If a controller ignores its limit signal, a vacuum actuator runs back until your part stops it. We need 200 a year.

It sits in an aluminium block. From the block's front face, a 17 mm register runs to 1.7 mm, and a 13.5 mm bore from there to a step at 7.9 mm, where it narrows to 10.5 mm. An M3 set screw comes in from below at 5.4 mm. Four 4.3 mm screw bores on a 12 mm circle, 45 degrees to either side of the vertical, cut through the wall of the bore and through the step. Through the middle turns a sleeve, 8.96 mm across.

What arrives is a 13 mm disc, turning and moving rearward by 0.25 mm a turn. It must stop with its rear face at 2.45 mm. That face carries a dog, 0.3 mm high, outside a radius of 5.2 mm, with a radial flank. The stop must act on the turning and must not wedge the screw. The torque can reach 0.9 N m.

Screw threads start at any angle, so the disc arrives at a different angle in each unit. The fitter has to allow for that.

Because the arrival angle differs, the stop is a separate ring that can be turned in its bore and then locked. It measures 13.45 mm, with 0.05 mm of play. Being 45 degrees off changes the bite by only 0.03 mm, so setting it by hand is practical.

The ring is 5 mm long and rests on the step, which puts its face at 2.9 mm, 0.45 mm behind the stopped disc. Its dog is 0.3 mm high and so overlaps the disc's by 0.15 mm. One turn earlier they miss each other. The flank is radial and blocks the turning without loading the thread.

The 10 mm bore leaves 0.5 mm round the sleeve. The set screw bears on the middle of the ring's length.

Small flanks under 0.9 N m need hard metal, so it is turned from 420 bar heat-treated to 30 HRC. The front is then milled down round the dog.

The part in build123d (millimetres):

```python
"""Stop ring.

The axis lies along y, which runs rearward from the ring's front face. In place, that face is 2.9 mm behind the block's front face.
"""

from build123d import *

EDGE = 0.3  # edge break and lead-in
CAVITY_D = 13.5
DOG_X = 5.2
DOG_W = 2
DOG_H = 0.3
STOP_BORE, STOP_L, STOP_PLAY = 10, 5, 0.05
STOP_D = CAVITY_D - STOP_PLAY


def half_section(*points):
    """The half section (radius, y) of a round piece."""
    with BuildSketch() as sketch:
        Polygon(*points, align=None)
    return sketch.sketch


def across(y):
    """The plane (x, z) at y; it faces forward (-y), towards the disc."""
    return Plane.XZ.offset(-y)


def dog(y, side, d):
    """A stop dog on a face of diameter d. Its working flank lies in the plane z = 0, and the dog on that side of it."""
    with BuildSketch(across(y)) as sketch:
        with Locations((DOG_X, side * DOG_W / 2)):
            Rectangle(d, DOG_W, align=(Align.MIN, Align.CENTER))
        Circle(d / 2, mode=Mode.INTERSECT)
    return sketch.sketch


r, bore = STOP_D / 2, STOP_BORE / 2
with BuildPart() as ring:
    revolve(half_section((bore, 0), (r, 0), (r, STOP_L - EDGE), (r - EDGE, STOP_L), (bore, STOP_L)), Axis.Y)
    extrude(dog(0, -1, STOP_D), DOG_H)

result = ring.part
```
